Four of these brackets hang an 85 kg switchgear cabinet on a plant-room wall; we need 2,000 a year. Measure from the stud in the cabinet's back that holds the bracket. An M8 bolt goes in there, with a washer 16 mm across; head and washer together stand 6.9 high. The cabinet's top or bottom edge lies 45 beyond the stud.

The installer uses 10 mm wall screws and must reach them with a socket from the front, past that edge. For transport the bracket has to lie behind the cabinet, and is turned outward on site.

If only the upper two carry, each takes 420 N downward. With the centre of mass 140 in front of the wall, each is also pulled off the wall with 65 N.

You have 35 mm behind the cabinet and 100 beyond its edge. The room is damp and gets hosed down.

A cranked strip does the job: its foot lies on the cabinet, its arm on the wall. The arm is set back 8 mm from the foot, which gives the 6.9 mm of bolt head and washer 1.1 mm of air to the wall. The crank starts 20 mm from the stud, so the washer lies on flat metal.

The wall hole, 11 mm, sits 72 from the stud and therefore 27 outside the cabinet, where a socket fits. A single 9 mm hole at the stud lets the bracket swing from its transport position.

The weakest section is at the wall hole, 39 × 4 mm. Even if both loads bent it the same way, that would be (420 × 8 + 65 × 72) / (39 × 4² / 6) = 77 MPa, far below the 355 MPa of S355.

It is laser cut and bent to an inside radius of 4, then tumbled and zinc plated against the damp.

The model, in CadQuery:

```python
"""Wall bracket. Delivered turned inward; the installer swings it out past roof or floor"""

import math

import cadquery as cq

WALL_BRACKET = (90, 50, 4)
WALL_CRANK, WALL_SET_OFF, WALL_HOLE = (20, 40), 8, 72  # from the stud

(reach, width, t), (first, last) = WALL_BRACKET, WALL_CRANK
top = WALL_SET_OFF + t
miter = t / 2 * math.tan(math.atan2(WALL_SET_OFF, last - first) / 2)

# The sheet's section, with sharp bends
bracket = (
    cq.Workplane("YZ")
    .polyline([
        (-first, 0),
        (first + miter, 0),
        (last + miter, WALL_SET_OFF),
        (reach, WALL_SET_OFF),
        (reach, top),
        (last - miter, top),
        (first - miter, t),
        (-first, t),
    ])
    .close()
    .extrude(width / 2, both=True)
)

# Bends: inside radius t, outside radius 2 t
for y, z, r in [
    (first - miter, t, t),
    (first + miter, 0, 2 * t),
    (last + miter, WALL_SET_OFF, t),
    (last - miter, top, 2 * t),
]:
    bracket = bracket.edges("|X").edges(cq.selectors.NearestToPointSelector((0, y, z))).fillet(r)

bracket = bracket.cut(cq.Workplane("XY").circle(9 / 2).extrude(t))
bracket = bracket.cut(cq.Workplane("XY").center(0, WALL_HOLE).circle(11 / 2).extrude(top))

result = bracket
```
